Two M8 bolts run up through an aluminium rail to hold down a robot arm. Their heads need something to pull against on the rail's underside.

- Rail: 30 mm wide, 740 mm long, with an 8.2 mm slot along the middle of its underside and 2 mm rounded corners.
- Holes through the rail: 14.25 mm across, 184 mm apart, on the slot's line.
- In each hole stands a loose steel sleeve, 14 mm across and 0.5 mm shorter than the hole, which must not fall out while the bolts are fitted overhead.
- Bolt heads: 13 mm across. Each bolt pulls 5 kN.
- Indoors, sometimes damp.
- Two per cart, so 1,000 a year.

The bolt heads are 13 mm across and the rail's holes 14.25 mm, so a head alone would press on the loose sleeve and not on the rail. Two big washers would hold, but then the fitter juggles bolts, washers and sleeves overhead. One bar for both bolts carries the two sleeves up together.

It is 30 mm wide, like the rail, and so rests on the lands at both sides of the slot. At 230 mm long it runs 23 mm past each hole's centre. The two bolts' 10 kN then press on the aluminium with about 2.5 MPa on average.

Steel 6 mm thick is ample under the heads: 5,000 N / (π × 13 × 6 mm²) = 20 MPa in shear. The 9 mm holes let the bolts through but stop the sleeves. A flat bar with two holes is laser cut in one go, with 3 mm corner radii, and zinc plated against damp.

The model, in CadQuery:

```python
"""Clamp bar."""

import cadquery as cq

CLEARANCE = {2: 2.2, 2.5: 2.7, 3: 3.4, 4: 4.5, 5: 5.5, 6: 6.6, 8: 9}
RAIL_W = 30
CART_BOLT = 8
DISC_SCREWS, CLAMP_BAR_L, CLAMP_BAR_T, CLAMP_BAR_R = 184, 230, 6, 3  # spacing of the two holes, then the bar's length, thickness and corner radius

CLAMP_BAR_HOLES = [(side * DISC_SCREWS / 2, 0) for side in (-1, 1)]

result = (
    cq.Workplane("XY")
    .rect(CLAMP_BAR_L, RAIL_W)
    .extrude(CLAMP_BAR_T)
    .edges("|Z")
    .fillet(CLAMP_BAR_R)
    .faces(">Z")
    .workplane(origin=(0, 0, CLAMP_BAR_T))
    .pushPoints(CLAMP_BAR_HOLES)
    .hole(CLEARANCE[CART_BOLT])
)
```
